The wrist drives of a welding robot sit in a cast aluminium fork, open on one side. This part closes it and also carries the outer bearing of a belt-driven shaft.

Datum: the shaft's axis, x toward the forearm, z up.

- The fork's flat rim is 9 mm wide and can be drilled. Its outer edge runs 2 mm inside this outline: an arc of radius 56 about the datum, with tangents to corners at (178, 154), (368, 154), (368, −98) and (222, 18), rounded by 50, 24, 18 and 60 mm.
- A bearing cap with a 34 mm spigot and a 54 mm flange is fixed at the datum, on the outside. Its flange has four M4 threads on a 44 mm circle, at 45° to x and z. It brings 380 N, in the cover's plane.
- The cap must return to the same place whenever the cover has been off for belt service.
- Spatter and dust outside.
- 100 a year.

Most of this cover is a lid, but round the shaft it is a bearing support, so its position counts. The 380 N act in the sheet's own plane, where 3 mm is ample: 380 / (34 × 3) = 4 MPa at the hole. It is 5052, laser cut and painted.

Screws in clearance holes can't bring the shaft back to its place, so two 4 mm dowels do. The first fits a reamed hole. The second sits in a slot of 5 × 4.02 mm that points at the first, so it only stops rotation, and a small error in their distance does no harm. The 34 mm hole for the cap and the slot are milled after cutting, as a laser edge is too rough for a fit. Both, and the reamed hole, are masked from the paint, which would fill their play.

Eleven M4 screws follow the middle of the rim, 4.5 mm in from its edge, and press the joint evenly. Liquid gasket in it keeps the dust out. Four more holes on a 44 mm circle hold the cap. The outline is that of the rim, so the cover ends flush with it.

CAD program (build123d, mm):

```python
"""Fork cover. The shaft runs along y, which points outward; the fork's rim lies at y = 152."""

import functools
import math
from build123d import *

X = Vector(1, 0, 0)
Y = Vector(0, 1, 0)
CUT = Mode.SUBTRACT
CLEAR = {3: 3.4, 4: 4.5, 5: 5.5, 6: 6.6, 8: 9, 10: 11, 12: 13.5, 16: 17.5}  # ISO 273, medium
DOWEL_FLOAT, DOWEL_PLAY = 1, 0.02  # of a dowel in its slot, along and across


def facing(way, *points):
    """Places whose z axis points out of the work along way."""
    return [Location(Plane(origin=point, z_dir=way)) for point in points]


def around(count, circle, plane=Plane.XY, start=0):
    """Places on a bolt circle."""
    return [Location(plane) * Rot(0, 0, start + 360 * k / count) * Pos(circle / 2, 0) for k in range(count)]


def rod(d, z0, z1, plane=Plane.XY, mode=Mode.ADD):
    with Locations(plane.offset((z0 + z1) / 2).location):
        Cylinder(d / 2, abs(z1 - z0), mode=mode)


def drilled(places, d, depth):
    with Locations(*places):
        Cylinder(d / 2, depth, align=(Align.CENTER, Align.CENTER, Align.MAX), mode=CUT)


def dowel_slot(places, d):
    """At the second of two dowels; it points at the first."""
    first, second = places
    with BuildSketch(mode=Mode.PRIVATE) as slot:
        SlotOverall(d + DOWEL_FLOAT, d + DOWEL_PLAY)
    return Plane(origin=second.position, x_dir=second.position - first.position, z_dir=Plane(second).z_dir) * slot.sketch


def dowelled(places, d, depth):
    """The first dowel locates a piece in a reamed hole; the second only clocks it, in a slot, so that their distance may stray."""
    drilled(places[:1], d, depth)
    extrude(dowel_slot(places, d), depth, dir=-Plane(places[1]).z_dir, mode=CUT)


def across(y):
    """The plane of x and z at y; it looks toward -y, into the fork."""
    return Plane.XZ.offset(-y)


def polar(radius, angle):
    return radius * math.cos(math.radians(angle)), radius * math.sin(math.radians(angle))


FAR = Plane(origin=(0, 0, 0), x_dir=X, z_dir=Y)
FORK_RIM = 152
FORK_NOSE = 56
FORK_TOP, FORK_BROW, FORK_THROAT, FORK_HEEL, FORK_BACK = 154, 178, (222, 18), -98, 368
FORK_COVER_T = 3


@functools.cache
def fork_outline(inset=0):
    """The fork's outline: round about the shaft's axis, with tangents to its brow and its throat."""

    def tangent(x, z, side):
        return polar(FORK_NOSE, math.degrees(math.atan2(z, x) + side * math.acos(FORK_NOSE / math.hypot(x, z))))

    upper, lower = tangent(FORK_BROW, FORK_TOP, 1), tangent(*FORK_THROAT, -1)
    corners = [(FORK_BROW, FORK_TOP), (FORK_BACK, FORK_TOP), (FORK_BACK, FORK_HEEL), FORK_THROAT]
    with BuildSketch(mode=Mode.PRIVATE) as sketch:
        with BuildLine():
            Polyline(lower, *corners[::-1], upper)
            ThreePointArc(upper, (-FORK_NOSE, 0), lower)
        make_face()
        for corner, radius in zip(corners, (50, 24, 18, 60)):
            fillet(sketch.vertices().sort_by_distance((*corner, 0))[0], radius)
        if inset:
            offset(amount=-inset)
    return sketch.sketch


def on_fork_rim(y, elevenths):
    rim = fork_outline(6.5).wire()
    return facing(Y, *[(round(p.X, 1), y, round(p.Y, 1)) for p in (rim.position_at(k / 11) for k in elevenths)])


def fork_cover_screws(y):
    return on_fork_rim(y, range(11))


SHAFT_CAP = (34, 54, 14)
COVER_DOWEL = (4, 10)
SHAFT_CAP_SCREWS = around(4, 44, across(FORK_RIM), 45)


def fork_dowels(y):
    return on_fork_rim(y, (2.5, 7.5))


with BuildPart() as cover:
    extrude(across(FORK_RIM) * fork_outline(2), FORK_COVER_T, dir=Y)
    drilled(fork_cover_screws(FORK_RIM + FORK_COVER_T), CLEAR[4], FORK_COVER_T)
    drilled(SHAFT_CAP_SCREWS, CLEAR[4], FORK_COVER_T)
    dowelled(fork_dowels(FORK_RIM + FORK_COVER_T), COVER_DOWEL[0], FORK_COVER_T)
    rod(SHAFT_CAP[0], FORK_RIM, FORK_RIM + FORK_COVER_T, FAR, CUT)

result = cover.part
```
